The rear cover of a robot's base slides on horizontally from behind, and this part holds its lower edge at the right height. From the robot's centre, the steel chassis plate ends 288 mm back in an edge of 122 mm radius; the plate lies 28 to 32 mm above the floor and has a thin powder coat. The cover is 3 mm thick plastic. Its inside passes about 293 mm back at that height, curves with a radius of about 162 mm and leans slightly inward toward the top. It has two 4.2 mm holes, 37 mm up and 15.5 mm to each side of the middle, hidden by a trim glued on before. Somebody may lift the cover's edge with 100 N. One per robot, 100 a year.

The cover moves straight onto the chassis, so a fork that slides over the plate's edge holds it up and down without a screw. It is bonded inside the cover. Its back follows the cover's double curve, less 0.2 mm for glue, which printing in PA12 gives without a tool.

Two 4 mm pegs fit the cover's holes and set the fork's place while the glue cures. They end 0.6 mm below the outer face, clear of the trim.

The groove is 4.4 mm high for the coated 4 mm plate, and opens by 1.3 mm above and below at its mouth, so that it finds the edge unseen.

The block is 44 mm wide. Lifting the cover loads the lower jaw, 3.6 mm thick: 100 N at 6.3 mm on 95 mm³ gives 6.6 MPa, small for nylon.

The model, in CadQuery:

```python
"""Cover lug. Bonded into the rear cover (way = 1); its jaws slide onto the edge of the chassis. With way = -1 the code gives the front cover's fork"""

import math
import cadquery as cq

BODY_ROWS = [
    (5, -220, 220, -220, 220, 0, 2, 78), (50, -218, 218, -218, 218, 0, 2, 77), (100, -214, 214, -214, 214, 0, 2, 74),
    (140, -209, 209, -208, 207, 0, 2, 72), (180, -203, 203, -199, 196, 0, 2, 68), (215, -197, 197, -188, 182, 0, 2, 61),
    (280, -178, 178, -169, 150, 3, 2, 51), (360, -148, 148, -142, 114, 1, 2, 40), (440, -117, 117, -114, 87, -3, 2, 27),
    (480, -106, 106, -101, 78, -9, 2, 18), (520, -98, 98, -91, 74, -14, 2.1, 9), (560, -95, 95, -87, 72, -18, 2.1, 2),
    (600, -95, 95, -86, 72, -16, 2.2, 0), (640, -100, 100, -86, 74, -11, 2.2, 0), (700, -112, 112, -86, 80, -5, 2.3, 0),
    (760, -124, 124, -86, 89, 1, 2.3, 0), (820, -134, 134, -83, 98, 7, 2.3, 0), (860, -136, 136, -79, 101, 11, 2.3, 0),
    (885, -133, 133, -76, 99, 14, 2.3, 0), (915, -122, 122, -67, 92, 15, 2.3, 0), (945, -113, 113, -62, 86, 15, 2.3, 0),
    (1000, -117, 117, -67, 88, 15, 2.4, 0), (1060, -128, 128, -76, 92, 15, 2.5, 0), (1095, -139, 139, -78, 93, 15, 2.6, 0),
    (1118, -156, 156, -76, 93, 15, 2.5, 0), (1138, -182, 182, -73, 92, 15, 2.2, 0), (1160, -200, 200, -67, 90, 15, 2.1, 0),
    (1185, -203, 203, -56, 85, 15, 2.2, 0), (1204, -178, 178, -45, 76, 15, 2.3, 0), (1217, -138, 138, -38, 68, 15, 2.3, 0),
    (1225, -98, 98, -31, 61, 15, 2.2, 0), (1229, -62, 62, -20, 50, 15, 2, 0), (1231, -24, 24, 0, 30, 15, 2, 0)]
FORMED_WALL = 3
GLUE = 0.2
TRIM_Z, COVER_TOP, COVER_EDGE = (22, 52), 180, 7
CHASSIS_Z, CHASSIS_T, CHASSIS_FLAT, CHASSIS_CORNER = 28, 4, 205, 122
CHASSIS_TOP = CHASSIS_Z + CHASSIS_T
COVER_FORKS = {-1: (CHASSIS_FLAT, 48, 68), 1: (2 * CHASSIS_FLAT - CHASSIS_CORNER, 0, 22)}  # the chassis' edge, and the jaws from x to x
PEG_Z = 37
PEG_D = 4
FORK_PEGS = {-1: (0, 14), 1: (180, 3)}  # the angle of the lug, and of its pegs to either side


def smooth(keys, rows):
    """A curve through the rows that never overshoots them, as a function of the key."""
    rates = [[(v - u) / (k1 - k0) for u, v in zip(a, b)] for a, b, k0, k1 in zip(rows, rows[1:], keys, keys[1:])]
    inner = ([2 * p * q / (p + q) if p * q > 0 else 0 for p, q in zip(a, b)] for a, b in zip(rates, rates[1:]))
    slopes = [rates[0], *inner, rates[-1]]

    def at(key):
        k = min(max(sum(start <= key for start in keys) - 1, 0), len(keys) - 2)
        h = keys[k + 1] - keys[k]
        t = (key - keys[k]) / h
        return [(1 + 2 * t) * (1 - t) ** 2 * a + t * (1 - t) ** 2 * h * p + t * t * (3 - 2 * t) * b + t * t * (t - 1) * h * q
                for a, b, p, q in zip(rows[k], rows[k + 1], slopes[k], slopes[k + 1])]
    return at


class Skin:
    """A smooth upright body through rows (z, x0, x1, front y, back y, y of the widest line, fullness, lobe height)."""

    def __init__(self, rows, around, seam=180):
        self.keys = [0]
        for a, b in zip(rows, rows[1:]):
            step = math.hypot(b[0] - a[0], max(abs(v - u) for u, v in zip(a[1:5], b[1:5])))
            self.keys.append(self.keys[-1] + step)
        self.row, self.around, self.seam = smooth(self.keys, rows), around, seam

    def outer(self, s, angle):
        """The point at s along the rows; the angle runs from the front toward +X."""
        z, x0, x1, front, back, mid, full, lobe = self.row(s)
        u, v = math.sin(math.radians(angle)), -math.cos(math.radians(angle))
        r = (abs(2 * u / (x1 - x0)) ** full + abs(v / ((front if v < 0 else back) - mid)) ** full) ** (-1 / full)
        r += lobe * (0.54 - 0.5 * math.cos(math.radians(3 * angle)) - 0.04 * math.cos(math.radians(6 * angle)))
        return cq.Vector((x0 + x1) / 2 + r * u, mid + r * v, z)

    def normal(self, s, angle):
        around = self.outer(s, angle + 2) - self.outer(s, angle - 2)
        return around.cross(self.outer(s + 1, angle) - self.outer(s - 1, angle)).normalized()

    def station(self, z):
        low, high = 0, self.keys[-1]
        for _ in range(40):
            s = (low + high) / 2
            low, high = (s, high) if self.row(s)[0] < z else (low, s)
        return low

    def level(self, z, angle, inset=0):
        """The point at height z that lies inset under the skin."""
        s = self.station(z)
        n = self.normal(s, angle)
        p = self.outer(s, angle) - cq.Vector(n.x, n.y, 0) * (inset / (n.x ** 2 + n.y ** 2))
        return cq.Vector(p.x, p.y, z)

    def ring(self, point):
        """The closed curve through point(angle) all round."""
        points = [point(self.seam + 360 * (k + 0.5) / self.around) for k in range(self.around)]
        return cq.Wire.assembleEdges([cq.Edge.makeSpline(points, periodic=True, parameters=list(range(self.around + 1)))])

    def outline(self, z, inset=0):
        return self.ring(lambda a: self.level(z, a, inset))

    def solid(self, inset, low, high, sections):
        """The body between two heights, less inset all round."""
        s0, s1 = self.station(low), self.station(high)
        rings = [self.outline(low, inset)]
        for k in range(1, sections - 1):
            s = s0 + (s1 - s0) * k / (sections - 1)
            rings.append(self.ring(lambda a: self.outer(s, a) - self.normal(s, a) * inset))
        return cq.Solid.makeLoft([*rings, self.outline(high, inset)])


GOWN = Skin(BODY_ROWS, 48)
FOOT = Skin(BODY_ROWS, 48, seam=0)


def cover_wall(inset, low):
    """The wall of the base cover, up to its rounded top edge."""
    z = COVER_TOP - COVER_EDGE
    rise = math.radians(18)

    def on_edge(angle):
        n = GOWN.normal(GOWN.station(z), angle)
        out = cq.Vector(n.x, n.y, 0).normalized() * math.cos(rise) + cq.Vector(0, 0, math.sin(rise))
        return GOWN.level(z, angle, COVER_EDGE) + out * (COVER_EDGE - inset)
    return cq.Solid.makeLoft([*(GOWN.outline(low + (z - low) * k / 9, inset) for k in range(9)), GOWN.ring(on_edge)])


way = 1

edge, x0, x1 = COVER_FORKS[way]
mouth = [(edge + 0.3, 0), (edge - 6, 0), (edge - 9, 2)]
groove = [(way * y, CHASSIS_TOP + lead) for y, lead in mouth] + [(way * y, CHASSIS_Z - 0.4 - lead) for y, lead in mouth[::-1]]
inset = FORMED_WALL + GLUE

fork = (
    cq.Workplane("XY", origin=(0, way * (320 + edge - 8) / 2, TRIM_Z[0] + 2))
    .box(2 * x1, 320 - (edge - 8), PEG_Z + PEG_D - TRIM_Z[0] - 2, centered=(True, True, False))
    .intersect(cq.Workplane(obj=FOOT.solid(inset, *TRIM_Z, 4) if way > 0 else cover_wall(inset, TRIM_Z[0])))
    .cut(cq.Workplane("YZ").polyline(groove).close().extrude(x1, both=True))
)
if x0:
    # only the front cover's fork leaves room for a castor
    fork = fork.cut(
        cq.Workplane("XY", origin=(0, way * (edge + 7) / 2, TRIM_Z[0]))
        .box(2 * x0, edge + 7, TRIM_Z[1] - TRIM_Z[0], centered=(True, True, False))
    )

# Two parallel pegs, which place the bonded lug in holes behind the base trim
angle, spread = FORK_PEGS[way]
n = GOWN.normal(GOWN.station(PEG_Z), angle)
out = cq.Vector(n.x, n.y, 0).normalized()
for side in (-1, 1):
    start = GOWN.level(PEG_Z, angle + side * spread) - out * 0.6
    fork = fork.union(
        cq.Workplane(cq.Plane(origin=start, normal=out)).circle(PEG_D / 2).extrude(-(FORMED_WALL + 1))
    )

result = fork
```
